A servo motor in a robot's elbow drives a larger gear beside it; this is the gear on the motor's shaft. Measure from the motor's flange face, z 0, mm.
- Shaft: 22 diameter from a shoulder at z 5 to its end at z 55; a 6 wide key whose top is 13.5 from the axis; an M8 thread in the end, for a screw with a 32 washer.
- Mating gear: 78 teeth, module 2, 20° pressure angle, axis 105 away, face from z 34 to 54.
- Room: a 68 bore, z 6 to 68, which also holds the washer and the screw's head.
- 12 N m rated, 30 at peak, both ways, up to 3,000 rpm, greased.
- No tooth grinding in the shop.
- 600 a year.

With the axes 105 mm apart, the pinion has 105 − 78 = 27 teeth at module 2. Its tips measure 58 mm, 5 mm clear of the bore round them.

The teeth run from z 32.5 to 55.5 and so overlap the mating gear by 1.5 mm at each end. Below them is a plain 38 mm hub that reaches down to the shaft's shoulder. The pinion ends 0.5 mm beyond the shaft, so the washer clamps it against the shoulder and doesn't bottom on the shaft.

At peak the teeth carry 30 / 0.027 = 1,100 N, and the key 30 / 0.011 = 2,700 N. The hub leaves 5 mm of steel over the keyway. Tempered 42CrMo4 is turned, broached, hobbed to size and nitrided, which hardens the flanks without a quench that would move them. Grinding the bore last makes it true to the teeth.

CAD program (FreeCAD, mm):

```python
"""J4 pinion."""

import math
import FreeCAD as App
import Part
from FreeCAD import Vector

LEAD = 1  # chamfer round the hub's lower end
SHAFT, SHAFT_LENGTH = 22, 55
KEY, KEY_TOP = 6, 13.5
SHAFT_SHOULDER = 5
MODULE, BACKLASH = 2, 0.08
PINION, WIDTH, HUB = 27, 20, 38


def polar(radius, angle, z):
    return Vector(radius * math.cos(math.radians(angle)), radius * math.sin(math.radians(angle)), z)


def gear_outline(teeth, z):
    """Involute teeth of 20 degrees, the first on +X."""
    pitch, pressure = MODULE * teeth / 2, math.radians(20)
    base, root, tip = pitch * math.cos(pressure), pitch - 1.25 * MODULE, pitch + MODULE

    def half(radius):
        roll = math.acos(min(base / radius, 1))
        return math.degrees((math.pi * MODULE / 2 - BACKLASH) / (2 * pitch) + math.tan(pressure) - pressure - math.tan(roll) + roll)

    def arc(*points):
        return Part.Arc(*(polar(r, a, z) for r, a in points)).toShape()

    low = max(base, root)
    edges = []
    for middle in (k * 360 / teeth for k in range(teeth)):
        left, right = middle - half(low), middle + half(low)
        if root < low:
            edges.append(Part.makeLine(polar(root, left, z), polar(low, left, z)))
        edges.append(arc(*((r, middle - half(r)) for r in (low, pitch, tip))))
        edges.append(arc(*((tip, middle + side * half(tip)) for side in (-1, 0, 1))))
        edges.append(arc(*((r, middle + half(r)) for r in (tip, pitch, low))))
        if root < low:
            edges.append(Part.makeLine(polar(low, right, z), polar(root, right, z)))
        edges.append(arc(*((root, middle + a) for a in (half(low), 180 / teeth, 360 / teeth - half(low)))))
    return Part.Face(Part.Wire(edges))


bore, hub, end = SHAFT / 2, HUB / 2, SHAFT_LENGTH + 0.5
teeth = end - WIDTH - 3

lead = Part.makeCone(hub - LEAD, hub, LEAD, Vector(0, 0, SHAFT_SHOULDER))
sleeve = Part.makeCylinder(hub, teeth - SHAFT_SHOULDER - LEAD, Vector(0, 0, SHAFT_SHOULDER + LEAD))
toothed = gear_outline(PINION, teeth).extrude(Vector(0, 0, end - teeth))
gear = toothed.multiFuse([sleeve, lead]).removeSplitter()

gear = gear.cut(Part.makeCylinder(bore, SHAFT_LENGTH + 1))
gear = gear.cut(Part.makeCone(bore + 0.5, bore, 0.5, Vector(0, 0, SHAFT_SHOULDER)))
gear = gear.cut(Part.makeCone(bore, bore + 0.5, 0.5, Vector(0, 0, end - 0.5)))
gear = gear.cut(Part.makeBox(KEY_TOP + 0.3, KEY, SHAFT_LENGTH + 1, Vector(0, -KEY / 2, 0)))  # DIN 6885

result = gear
Part.show(result)
```
